Design the front, sides and top of a humanoid's head, about as big as a table-tennis ball. It should read as a face across a table and shield the neck servo when the robot tips over; allow 15 N on it.

Datum: middle of the top front edge, y rearward, z up, in the head's own nodding frame.

- Support: two vertical wings with outer faces at x ±15.5. Each has M2 threads at y 21 and 28, z −27.5.
- A lamp on the centreline, at about y 6, z −10, must show from the front.
- Inside sit a servo 19.6 wide and a board 22 wide; their leads leave to the rear.
- The neck's deck lies 39 below the datum at the front and falls away behind. The head turns ±90° above it.

We make 200 a year, for dry classrooms.

A thin shell with an open rear suits the leads and the small volume, so it is one piece of 1.2 mm aluminium 5052, laser cut and folded.

The sides' inner faces lie at x ±15.5, straight on the wings, with two clearance holes each. That makes the head 33.4 mm wide and leaves room beside the 22 mm board. The chin ends at z −37.2, about 2 mm above the deck, so the head can turn.

A slit 1.6 mm wide crosses the front and runs round into both sides to about y 10. It reads as eyes, with a small nose in the middle. Brow and jaw are then joined only by the side walls. A window of 2.8 x 6.7 mm in the brow shows the lamp.

The crown folds back from a crest 7 mm wide and would be springy alone. Two ears at its rear lie in notches in the sides, 0.4 mm above their floors, so a blow from above soon bears on both walls. The 15 N case still needs a drop test.

The model, in FreeCAD:

```python
"""Face. The origin is about level with the front's top edge beside the crest; the crest's top lies 4.6 above it."""

import math

import FreeCAD as App
import Part
from FreeCAD import Vector

T = 1.2
BEND_R = 1.2
BEND = BEND_R + T  # from the outside corner to the start of the flat
M2_CLEAR = 2.2
FACE_X, FACE_H, CHIN = 16.7, 33.4, 37.2
FACE_SIDE = [(37, -FACE_H, 3), (38, -11), (42.5, -5, 1), (41, 4.5, 1.5), (15, 2.4, 10)]  # its rear and top edges
VISOR, VISOR_END, NOSE = (-16.4, -18), (10.5, -14.2), ((6.6, 3, -20), (7.2, 3, -23.2))
BROW_WINDOW, BROW_WINDOW_Z = (2.8, 6.7), -6.6
CREST_W, CREST_TOP, CHIN_W = 7, 4.6, 8
CROWN_EAR = (30, 36)  # rests in a notch of each side
CROWN = [(CREST_W / 2, 5), (13, 11, 2), (13, CROWN_EAR[0], 1), (FACE_X, CROWN_EAR[0]), (FACE_X, CROWN_EAR[1])]
FACE_HOLES = [(21, -27.5), (28, -27.5)]


def level(z):
    """The placement (x, y) of a sheet that lies above z."""
    return App.Placement(Vector(0, 0, z), App.Rotation())


def side(x):
    """The placement (y, z) of a sheet whose outer face lies at x."""
    return App.Placement(Vector(x - T if x > 0 else x, 0, 0), App.Rotation(Vector(1, 1, 1), 120))


def outline(corners):
    """A polygon in the XY plane, extruded to a sheet. A corner is (u, v) or (u, v, radius)."""
    points = [Vector(c[0], c[1], 0) for c in corners]
    runs = []
    for i, corner in enumerate(corners):
        point = points[i]
        if len(corner) == 2:
            runs.append([point])
            continue
        r = corner[2]
        back = (points[i - 1] - point).normalize()
        ahead = (points[(i + 1) % len(points)] - point).normalize()
        angle = back.getAngle(ahead) / 2
        inward = (back + ahead).normalize()
        length = r / math.tan(angle)
        runs.append([point + back * length, point + inward * (r / math.sin(angle) - r), point + ahead * length])
    edges = []
    for last, run in zip(runs[-1:] + runs[:-1], runs):
        edges.append(Part.LineSegment(last[-1], run[0]).toShape())
        if len(run) == 3:
            edges.append(Part.Arc(*run).toShape())
    return Part.Face(Part.Wire(edges)).extrude(Vector(0, 0, T))


def flipped(corners):
    return [(-c[0], *c[1:]) for c in reversed(corners)]


def symmetric(half):
    return half + flipped(half)


def panel(u0, u1, v0, v1, r=0):
    """A rectangle between four edges."""
    return outline([(u, v, r) if r else (u, v) for u, v in ((u0, v0), (u1, v0), (u1, v1), (u0, v1))])


def holes(places, d):
    return [Part.makeCylinder(d / 2, T, Vector(u, v, 0)) for u, v in places]


def bend(start, end, one, other):
    """A right-angle bend along the outside corner from start to end; its two walls run away toward one and other."""
    start, end = Vector(*start), Vector(*end)
    centre = start + (one + other) * BEND
    middle = (one + other).normalize()
    outer = [centre - d * BEND for d in (one, middle, other)]
    inner = [centre - d * BEND_R for d in (other, middle, one)]
    quarter = Part.Wire([
        Part.Arc(*outer).toShape(),
        Part.LineSegment(outer[-1], inner[0]).toShape(),
        Part.Arc(*inner).toShape(),
        Part.LineSegment(inner[-1], outer[0]).toShape(),
    ])
    return Part.Face(quarter).extrude(end - start)


X, Y, Z = Vector(1, 0, 0), Vector(0, 1, 0), Vector(0, 0, 1)
BOTH = (-1, 1)

half, (brow, cheek), (end_y, end_z) = FACE_X - BEND, VISOR, VISOR_END
(brow_x, bridge_x, bridge_z), (cheek_x, lip_x, lip_z) = NOSE
crest, root = CREST_W / 2, CREST_TOP - BEND

front = App.Placement(Vector(0, T, 0), App.Rotation(X, 90))
upper = outline(symmetric([(bridge_x, bridge_z), (brow_x, brow), (half, brow), (half, -0.3), (crest, 0.5), (crest, root)]))
lower = outline(symmetric([(CHIN_W / 2, -CHIN, 12), (half, -FACE_H), (half, cheek), (cheek_x, cheek), (lip_x, lip_z)]))
window_w, window_h = BROW_WINDOW
upper = upper.cut(panel(-window_w / 2, window_w / 2, BROW_WINDOW_Z - window_h / 2, BROW_WINDOW_Z + window_h / 2))
face = [upper.transformed(front.toMatrix()), lower.transformed(front.toMatrix())]

face.append(bend((-crest, 0, CREST_TOP), (crest, 0, CREST_TOP), Y, Z * -1))
crown = outline(symmetric([(crest, BEND), *CROWN]))
face.append(crown.transformed(level(CREST_TOP - T).toMatrix()))

for s in BOTH:
    for z0, z1 in ((-FACE_H, cheek), (brow, -0.3)):
        face.append(bend((s * FACE_X, 0, z0), (s * FACE_X, 0, z1), X * -s, Y))
    wall = outline([(BEND, -FACE_H), *FACE_SIDE, (BEND, -0.3), (BEND, brow), (end_y, end_z + 0.5), (end_y + 0.3, end_z - 0.5), (BEND, cheek)])
    wall = wall.cut(panel(CROWN_EAR[0] - 0.5, CROWN_EAR[1] + 0.5, CREST_TOP - T - 0.4, 2 * CREST_TOP, 0.4))
    for hole in holes(FACE_HOLES, M2_CLEAR):
        wall = wall.cut(hole)
    face.append(wall.transformed(side(s * FACE_X).toMatrix()))

result = face[0].multiFuse(face[1:]).removeSplitter()
Part.show(result)
```
